A refuelling robot hangs from a kiosk soffit. This part joins its first joint to the ceiling plate and closes the top of the arm, which is filled with slightly pressurised air. 100 a year.

- Above: a 210 mm plate with four M10 threads on a 180 mm circle at 45°, and two 8 mm dowels, 176 mm apart at 90° and 270°, standing 10 mm proud.
- Below: the joint's spigot, 134 mm across and 18 mm long. From its root: a 4 mm pin at 3 mm, 3 mm proud, at 0°; eight radial M5 threads at 8 mm, the first at 22.5°; an O-ring at 13.5 to 16.2 mm on a 132 mm step.
- A rubber band, 15 mm wide, covers the radial screws.
- At 0°: a supply socket with a 22 mm body and four M3 screws on a 28 mm square. At 180°: two M12 × 1.5 fittings, 28 mm apart. Inside: an M3 earth screw.
- Load: 48 kg hanging, 300 N m tipping, 459 N m twisting.
- Outdoors, IP65.

The part is round, carries a sealed bore and is needed a hundred times a year, so it is turned from 6061 bar and then milled.

The socket is 134 mm for 11 mm, then cones to 132 mm, so the O-ring passes the screw holes without touching their edges. An 8 mm floor closes the top of the 124 mm room and keeps the air in.

The M10 bolts go up from below through 12 mm of metal, in pockets open to the 200 mm rim so that a key reaches them. The arm turns, so tipping is worst along a diagonal, where it loads the outermost bolt with 300 / (2 × 0.09) = 1.7 kN. The hanging weight adds 48 × 9.81 / 4 = 0.12 kN. Together that is 1.8 kN, which is light for M10.

One dowel has a round hole. The other has a slot 2 mm longer than wide that points at the first, so small errors over 176 mm do not jam the fit.

The side fittings need flat seats. Two flats are milled 77 mm from the axis, which leaves 15 mm of wall for the threads.

The model, in CadQuery:

```python
"""Base."""

import cadquery as cq

BASE_D, BASE_H, BASE_RIM, BASE_ROOM, BASE_PCD = 200, 56, 8, 124, 180
BASE_POCKET, BASE_FOOT, BASE_DOWEL_R = 20, 12, 88  # bolt pockets, metal under the bolt heads, dowels
BASE_DOWEL_D, BASE_DOWEL_DEPTH, BASE_DOWEL_SLOT = 8, 11, 2  # one dowel stands in a hole, the other in a slot that is so much longer than wide
SOCKET_R = 77
SOCKET_W = 52
SOCKET_Z = 35
SOCKET_PITCH = 28
OUTLET_W, OUTLET_Y = 64, 14  # the flat behind it, for the purge's relief valve and pressure switch
SEAL_STEP, SEAL_LEAD = 1, 2  # an O-ring passes the screw holes free, then a cone leads it into a narrower bore
PIN_D = 4
PIN_Z = 3
PIN_PLAY = 0.03
CLEAR = {5: 5.5, 10: 11}

SEAT, SEAT_W, BAND = 148, 15, 155  # port: band's seat and width, band's outside
SPIGOT, SPIGOT_L = 134, 18  # spigot that enters a port: outside, length
RADIAL_M, RADIAL_COUNT, RADIAL_Z = 5, 8, 8  # its screws: thread, count, place
Z_STEP = RADIAL_Z + CLEAR[RADIAL_M] / 2 + 0.25  # in a port, just past its screw holes

floor = BASE_H - BASE_RIM
r = SPIGOT / 2
blend = 8 / 3  # from a corner of the flared wall to the ends of its 8 mm rounding

# From the floor to the mouth: sealing bore, cone, and the pilot bore that has the screw holes.
base = (
    cq.Workplane("XZ")
    .moveTo(r - SEAL_STEP, SPIGOT_L + 0.5)
    .lineTo(r - SEAL_STEP, Z_STEP + SEAL_LEAD)
    .lineTo(r, Z_STEP)
    .lineTo(r, 0.5)
    .lineTo(r + 0.5, 0)
    .lineTo(SEAT / 2 - 0.3, 0)
    .lineTo(SEAT / 2, 0.3)
    .lineTo(SEAT / 2, SEAT_W)
    .lineTo(BAND / 2, SEAT_W)
    .lineTo(BAND / 2, SEAT_W + 3 - blend)
    .tangentArcPoint((BAND / 2 + 0.6 * blend, SEAT_W + 3 + 0.8 * blend), relative=False)
    .lineTo(BASE_D / 2 - 0.6 * blend, floor - 0.8 * blend)
    .tangentArcPoint((BASE_D / 2, floor + blend), relative=False)
    .lineTo(BASE_D / 2, BASE_H - 0.5)
    .lineTo(BASE_D / 2 - 0.5, BASE_H)
    .lineTo(0, BASE_H)
    .lineTo(0, floor)
    .lineTo(BASE_ROOM / 2, floor)
    .lineTo(BASE_ROOM / 2, SPIGOT_L + 0.5)
    .close()
    .revolve(360, (0, 0), (0, 1))
)

# Four bolt pockets, and the flats for the socket and the purge's outlet
pockets = (
    cq.Workplane("XY")
    .polarArray(BASE_PCD / 2 + BASE_POCKET / 2, 45, 360, 4)
    .slot2D(2 * BASE_POCKET, BASE_POCKET)
    .extrude(BASE_H - BASE_FOOT)
)
base = base.cut(pockets)
for side, width in ((1, SOCKET_W), (-1, OUTLET_W)):
    flat = (
        cq.Workplane("XY")
        .box(50, width, BASE_H, centered=(True, True, False))
        .edges("|Z")
        .fillet(8.5)
        .translate((side * (SOCKET_R + 25), 0, 0))
    )
    base = base.cut(flat)

# Countersunk port screws, which point at the axis
port_r = CLEAR[RADIAL_M] / 2
sink_r = (2.24 * RADIAL_M + 2 * 0.3) / 2
port_hole = (
    cq.Workplane("XZ", origin=(SEAT / 2, 0, RADIAL_Z))
    .polyline([(0.5, 0), (0.5, sink_r + 0.5), (port_r - sink_r, port_r), (-8, port_r), (-8, 0)])
    .close()
    .revolve(360, (0, 0), (1, 0))
)
for k in range(RADIAL_COUNT):
    base = base.cut(port_hole.rotate((0, 0, 0), (0, 0, 1), (k + 0.5) * 360 / RADIAL_COUNT))

# Base screws
base = base.cut(
    cq.Workplane("XY", origin=(0, 0, BASE_H - BASE_FOOT))
    .polarArray(BASE_PCD / 2, 45, 360, 4)
    .circle(CLEAR[10] / 2)
    .extrude(BASE_FOOT + 1)
)

# Socket: its opening and four M3 threads, at their major diameter
base = base.cut(
    cq.Workplane("YZ", origin=(SOCKET_R, 0, SOCKET_Z))
    .circle(22 / 2)
    .extrude(-(SOCKET_R - BASE_ROOM / 2 + 2))
)
socket_hole = (
    cq.Workplane("XZ", origin=(SOCKET_R, 0, SOCKET_Z))
    .polyline([(0.5, 0), (0.5, 1.5), (-7, 1.5), (-7, 1.25), (-8.5, 1.25), (-9.25, 0)])
    .close()
    .revolve(360, (0, 0), (1, 0))
)
for a in (-1, 1):
    for b in (-1, 1):
        base = base.cut(socket_hole.translate((0, a * SOCKET_PITCH / 2, b * SOCKET_PITCH / 2)))

# M12 threads for the relief valve and the pressure switch
base = base.cut(
    cq.Workplane("YZ", origin=(-SOCKET_R, 0, SOCKET_Z))
    .pushPoints([(-OUTLET_Y, 0), (OUTLET_Y, 0)])
    .circle(12 / 2)
    .extrude(SOCKET_R - BASE_ROOM / 2 + 4)
)

# M3 earth screw in the base's floor
base = base.cut(
    cq.Workplane("XY", origin=(22, -12, floor)).circle(3 / 2).extrude(BASE_RIM + 1)
)

# The first dowel places the base.
dowel_r = (BASE_DOWEL_D + PIN_PLAY) / 2
dowel_sink_r = (BASE_DOWEL_D + 1) / 2
dowel_hole = (
    cq.Workplane("XZ", origin=(0, BASE_DOWEL_R, BASE_H))
    .polyline([
        (0, 0.5),
        (dowel_sink_r + 0.5, 0.5),
        (dowel_r, dowel_r - dowel_sink_r),
        (dowel_r, -BASE_DOWEL_DEPTH),
        (0, -BASE_DOWEL_DEPTH - 0.6 * dowel_r),
    ])
    .close()
    .revolve(360, (0, 0), (0, 1))
)
base = base.cut(dowel_hole)

# It points at the first dowel, so the second only clocks the base.
dowel_slot = (
    cq.Workplane("XY", origin=(0, -BASE_DOWEL_R, BASE_H))
    .slot2D(BASE_DOWEL_SLOT + 2 * dowel_r, 2 * dowel_r, 90)
    .extrude(-BASE_DOWEL_DEPTH)
)
base = base.cut(dowel_slot)

# It takes the spigot's pin, so the joint goes in only one way round.
pin_w = PIN_D + PIN_PLAY
pin_notch = (
    cq.Workplane("XY", origin=((SPIGOT + SEAT) / 4, 0, 0))
    .slot2D((SEAT - SPIGOT) / 2 + 2 + pin_w, pin_w)
    .extrude(PIN_Z + PIN_D / 2 + 0.5)
)
base = base.cut(pin_notch)

result = base
```
